Two plates on the nose of a robotic mower touch the dock's sprung contacts and pass 2 A at 29.4 V. Design the plate; with two on each mower we need 24,000 a year.

It lies on a plastic seat on the bumper. Take the seat's centre as datum, x along the bumper and y up. The seat is flat for 7 mm to either side, then falls back by 7° as far as x=±25. It reaches up to y=8. A ledge at y=−5.65, 0.7 mm proud, runs along below.

Current leaves through a self-clinching M4 stud at the centre, made for 1 mm sheet and a 4 mm hole and hardened so that it clinches even in stainless, whose head ends flush with the front.

The mower may arrive up to 15 mm to one side and 4 mm high or low. The plate is rubbed at every docking and stands in rain, fertiliser dust and wet grass for years.

Bare metal that is rubbed daily can't rely on plating, so the plate is stainless 304. Its higher resistance doesn't matter over a few centimetres at 2 A.

Docking error sets the size. The plate is 46 mm long, 23 to either side, which covers the 15 mm even when the dock's spring meets it at an angle. It is 11 mm high, which covers ±4 mm.

The outline and the 4 mm stud hole are stamped in one stroke from 1 mm strip, the thickness that the stud needs to clinch. Both ends are then bent back by 7° beyond a flat middle of 14 mm, so the plate lies on its seat along its whole length and leaves no gap under its ends for grass to catch in.

The stud's centre is only 5.5 mm from both long edges, where an M4 clinch stud normally needs about 7 mm. With the edges free they would bulge, and the lower one has just 0.15 mm to spare over the ledge. The plate therefore lies in a hardened nest while the stud is pressed in. The nest holds both long edges with at most 0.05 mm to spare, so neither can bulge as far as the ledge, and an ejector lifts the plate out, as it may wedge there.

The straight lower edge runs 0.15 mm above the ledge, which stops the plate turning when the stud's nut is tightened. The four corners are rounded by 2 mm, for fingers and for the dock's springs.

CAD program (CadQuery, mm):

```python
"""Charging contact."""

import math
import cadquery as cq

CONTACT_L = 46
CONTACT_H = 11
CONTACT_T = 1
CONTACT_FLAT = 14
CONTACT_BEND = 7
CONTACT_BEND_R = 2
CONTACT_CORNER = 2


def tan(angle):
    return math.tan(math.radians(angle))


def polar(radius, angle, centre=(0, 0)):
    return centre[0] + radius * math.cos(math.radians(angle)), centre[1] + radius * math.sin(math.radians(angle))


def both_sides(half):
    """Corners of a symmetric outline from those of its right half."""
    return [*half, *((-x, z) for x, z in reversed(half))]


def make_contact():
    """A stainless strip with a flat middle and both ends bent back to follow the bumper."""
    flat, drop = CONTACT_FLAT / 2, tan(CONTACT_BEND)
    end = polar(CONTACT_L / 2 - flat, -CONTACT_BEND, (flat, 0))
    under = [(flat, 0), end]
    over = [polar(CONTACT_T, 90 - CONTACT_BEND, end), (flat + CONTACT_T * drop / 2, CONTACT_T)]
    return (
        cq.Workplane("XZ")
        .polyline(both_sides(under + over))
        .close()
        .extrude(CONTACT_H / 2, both=True)
        .faces("|Z").faces("<Z").edges("|Y").fillet(CONTACT_BEND_R)
        .faces(">Z").edges("|Y").fillet(CONTACT_BEND_R + CONTACT_T)
        .faces("<X or >X").edges("#Y").fillet(CONTACT_CORNER)
        .faces(">Z").workplane(origin=(0, 0, 0))
        .hole(4)  # for the clinch stud, pressed in while a nest holds both long edges
    )


result = make_contact()
```
